- Hangs a drone's landing hoop under its body. The hoop must come off sideways, outward, without opening the body.
- Datum: the hoop tube's axis; x outward, z up.
- Tube 18 mm, in a rubber bush with a 2 mm wall that should be squeezed by a fifth. The bush's flanges are 12 mm apart.
- The body plate's underside is at z 13, with 4.5 mm holes at x -27 and -15.
- A separate 15 mm thick cap closes the outer side from x 0, up to z 9.6, held by one M4 x 25 screw at z -15 in a 4.5 mm hole.
- The tank's top is at z -25.
- Landing on one skid: 760 N up, or 430 N down.
- Wet, outdoors. 1,200 a year.

To let the hoop out sideways, the saddle is an open half-shell whose parting face stands upright on the tube's axis. Its shape is one constant section, so I mill it from flat 6061-T6 bar, 12 mm wide to sit between the bush's flanges.

The bore is 21.2 mm: it leaves 1.6 mm for the 2 mm rubber, the fifth that was asked for.

An upward load goes straight into the plate. The downward 430 N acts outboard of the two M4 screws and pries the saddle about its inner end: 430 x 32 x 17 / (17² + 5²) = 745 N in the nearer screw, or 85 MPa. They are driven from inside the body but stay put when the hoop comes off.

The jaw reaches z -20, 5 mm clear of the tank, and gives the cap's screw 12 mm of metal to thread. A thin lip runs out over the cap, 1 mm clear of it. It doesn't hold the cap, which its own screw stops after 0.5 mm at most; it backs the rubber just past the parting face, so that an upward load meets metal on both sides of the tube's axis.

The part in CadQuery (millimetres):

```python
"""Leg saddle."""

import cadquery as cq

SADDLE_W = 12
SADDLE_H = 13
SADDLE_BORE = 21.2
SADDLE_HOLES = (-27, -15)
SADDLE_TAIL, SADDLE_TAIL_T, SADDLE_THREAD, SADDLE_JAW, SADDLE_DOWN, SADDLE_SCREW_Z = -32, 8, 10, 15, 20, -15
PITCH = {3: 0.5, 4: 0.7, 5: 0.8, 10: 1}


def drilled(mouths, d, depth):
    """Holes from the points into the piece; the workplane's normal is the way that their mouths face."""
    return mouths.circle(d / 2).extrude(-depth)


def tapped(mouths, d, depth):
    """Threads to a set depth, their core holes three pitches deeper; the one at x -27 runs out through the tail."""
    return drilled(mouths, d, depth).union(drilled(mouths, d - PITCH[d], depth + 3 * PITCH[d]))


r, under = SADDLE_BORE / 2, SADDLE_H - SADDLE_TAIL_T
part = (
    cq.Workplane("XZ")
    .moveTo(SADDLE_TAIL, SADDLE_H)
    .lineTo(SADDLE_TAIL, under)
    .lineTo(-SADDLE_JAW - 5, under)
    .lineTo(5 - SADDLE_JAW, -SADDLE_DOWN)
    .lineTo(0, -SADDLE_DOWN)
    .lineTo(0, -r)
    .threePointArc((-r, 0), (0, r))
    .lineTo(SADDLE_JAW, r)
    .lineTo(SADDLE_JAW, SADDLE_H)
    .close()
    .extrude(SADDLE_W / 2, both=True)
    .edges(cq.selectors.NearestToPointSelector((-SADDLE_JAW - 5, 0, under)))
    .fillet(5.5)
)

top = cq.Workplane("XY", origin=(0, 0, SADDLE_H)).pushPoints([(x, 0) for x in SADDLE_HOLES])
screw = cq.Workplane("YZ", origin=(0, 0, SADDLE_SCREW_Z))

result = part.cut(tapped(top, 4, SADDLE_THREAD)).cut(drilled(screw, 4, SADDLE_JAW))
```
